In an outdoor substation, a wall separates the transformer room from the 11 kV switch room. This part is the middle field of that wall, where three insulated bushings carry the current through.

- It fills the gap between two neighbouring wall sheets, 986 mm apart, whose edges are turned 25 mm into the switch room. Floor to eaves is 2,300 mm.
- Bushings sit on the vertical centre line, 180, 340 and 500 mm above the floor.
- Each bushing has a 90 mm body that passes through the wall. Its flange, 130 mm square, seats on the transformer side, with M6 screws on a 100 mm square.
- The screws are driven from the transformer side; the back can't be reached with a spanner.
- Indoors and dry. 150 a year.

The wall has to close a tall gap and hold three bushings whose screws can't take nuts. I make it from one sheet of DC01, laser-cut and folded. Both long edges are turned 25 mm into the switch room, so they lie against the neighbours' returns for welding, and the transformer side stays flat for the bushing flanges.

The sheet is 3 mm thick because the M6 screws are threaded straight into it: three turns of thread, where 2 mm would give two. The bushing holes are 96 mm, 3 mm clear all round the 90 mm body. With 160 mm between bushings, 64 mm of sheet remains between holes and 30 mm between flanges. Four M5 threads near the top stay empty; the sheet shares them with the opposite partition, where they hold lamps.

The model, in CadQuery:

```python
"""Bushing partition."""

import cadquery as cq

BOTH = (-1, 1)
HALF = 1600
SKID_H = 250
PARTITION_W, PARTITION_FLANGE = 1105, 25
SHEET, EAVE = 2, 2550
WALL_H = EAVE - SKID_H
PANEL_T = 3
BUSHING_Z = (750, 590, 430)
BUSHING_D = 90
BUSHING_SCREW = 50
LAMP_SCREW = 140
LAMP_Z = 2350
LAMP_Y = 200


def middle_partition(t):
    """Its face to the transformer lies on x = 0, its flanges point away from it."""
    w = HALF - SHEET - PARTITION_W
    inside = (
        cq.Workplane("XY", origin=(-t, 0, 0))
        .box(PARTITION_FLANGE - t, 2 * (w - t), WALL_H, centered=(False, True, False))
        .translate((t - PARTITION_FLANGE, 0, 0))
        .edges("|Z and >X")
        .fillet(t)
    )
    lamp_screws = (
        cq.Workplane("YZ", origin=(0, 0, LAMP_Z - SKID_H))
        .pushPoints([(i * LAMP_Y + k * LAMP_SCREW, 0) for i in BOTH for k in BOTH])
        .circle(5 / 2)
        .extrude(-t)
    )
    return (
        cq.Workplane("XY", origin=(-PARTITION_FLANGE, 0, 0))
        .box(PARTITION_FLANGE, 2 * w, WALL_H, centered=(False, True, False))
        .edges("|Z and >X")
        .fillet(2 * t)
        .cut(inside)
        .cut(lamp_screws)
    )


def make_bushing_partition():
    part = middle_partition(PANEL_T)
    for z in BUSHING_Z:
        openings = (
            cq.Workplane("YZ", origin=(0, 0, z - SKID_H))
            .circle((BUSHING_D + 6) / 2)
            .extrude(-PANEL_T)
        )
        screws = (
            cq.Workplane("YZ", origin=(0, 0, z - SKID_H))
            .rarray(2 * BUSHING_SCREW, 2 * BUSHING_SCREW, 2, 2)
            .circle(6 / 2)
            .extrude(-PANEL_T)
        )
        part = part.cut(openings).cut(screws)
    return part


result = make_bushing_partition()
```
